The free side of a robot arm's forked joint turns on a ball bearing behind the servo module. This part carries that bearing. Heights are from the module's back face.
- Module back: 54 mm square, with a centring boss 29.95 mm across and 2 mm high, and four M3 threads on a 42 mm circle at 45° to its sides.
- Bearing: 15 × 24 × 5 mm, from height 6 to 11. Its inner ring, 17.9 mm outside, must sit tight; the outer ring must touch nothing here.
- The fork's cheek turns with its inner face at height 6, over the whole back. Everything but the bearing's seat, screws included, must stay under it.
- Radial load up to 250 N, with slow swinging through half a turn or more.

Four are needed a year.

Everything here is round about one axis, so it is turned from aluminium bar, and the four screw holes are drilled afterwards.

The flange is 50 mm across and 3 mm thick. With button heads on it, 1.65 mm high and 5.7 mm across, 1.35 mm stays free under the turning cheek. A recess 30 mm across and 2.3 mm deep takes the module's boss. That would leave only 0.7 mm of flange over it, so a 34 mm hub rises to height 5 and makes it 2.7 mm. The hub still clears the screw heads by 1.15 mm.

A 17.5 mm shoulder stops the bearing at height 6 and stays within its inner ring. The journal is 15.005 mm for a light press fit, with a 0.4 mm lead-in. It has a 9 mm bore. At 250 N its root sees 250 × 2.5 / 288 = 2 MPa, so the fit sets its size, not strength.

CAD program (FreeCAD, mm):

```python
"""Idler stub. On the back of a pitch module; carries the fork's 6802 bearing."""

from math import cos, radians, sin

import FreeCAD as App
import Part
from FreeCAD import Vector


class Large:
    """Faces of the 54 mm servo modules, and what is bolted to them."""
    circle, pilot = 42, 30
    flange, hub = 50, 34


PILOT_H = 2
IDLER_GAP, IDLER_FLANGE = 6, 3
BEARING_BORE = 15
BEARING_W = 5
BEARING_JOURNAL = BEARING_BORE + 0.005
CLEAR = {3: 3.4, 4: 4.5, 6: 6.6}


def ring(d, count, start=0):
    return [(d / 2 * cos(radians(start + k * 360 / count)), d / 2 * sin(radians(start + k * 360 / count))) for k in range(count)]


def half_section(*points):
    """A half section (radius, height) to revolve about z."""
    corners = [Vector(r, 0, z) for r, z in points]
    return Part.Face(Part.makePolygon(corners + corners[:1]))


def disc_holes(m, count=8, start=0):
    return [Vector(x, y, 0) for x, y in ring(m.circle, count, start)]


LEAD_IN = 0.4
RECESS = PILOT_H + 0.3
IDLER_BORE, IDLER_SHOULDER = 9, 17.5


def idler_outside(m):
    r, end = BEARING_JOURNAL / 2, IDLER_GAP + BEARING_W
    return [(r - LEAD_IN, end), (r, end - LEAD_IN), (r, IDLER_GAP), (IDLER_SHOULDER / 2, IDLER_GAP), (IDLER_SHOULDER / 2, IDLER_GAP - 1), (m.hub / 2, IDLER_GAP - 1),
            (m.hub / 2, IDLER_FLANGE), (m.flange / 2, IDLER_FLANGE), (m.flange / 2, 0)]


m = Large

section = half_section((IDLER_BORE / 2, IDLER_GAP + BEARING_W), *idler_outside(m), (m.pilot / 2, 0), (m.pilot / 2, RECESS), (IDLER_BORE / 2, RECESS))
stub = section.revolve(Vector(0, 0, 0), Vector(0, 0, 1), 360)
holes = [Part.makeCylinder(CLEAR[3] / 2, IDLER_FLANGE + 2, p - Vector(0, 0, 1)) for p in disc_holes(m, 4, 45)]
stub = stub.cut(holes)

result = stub
Part.show(result)
```
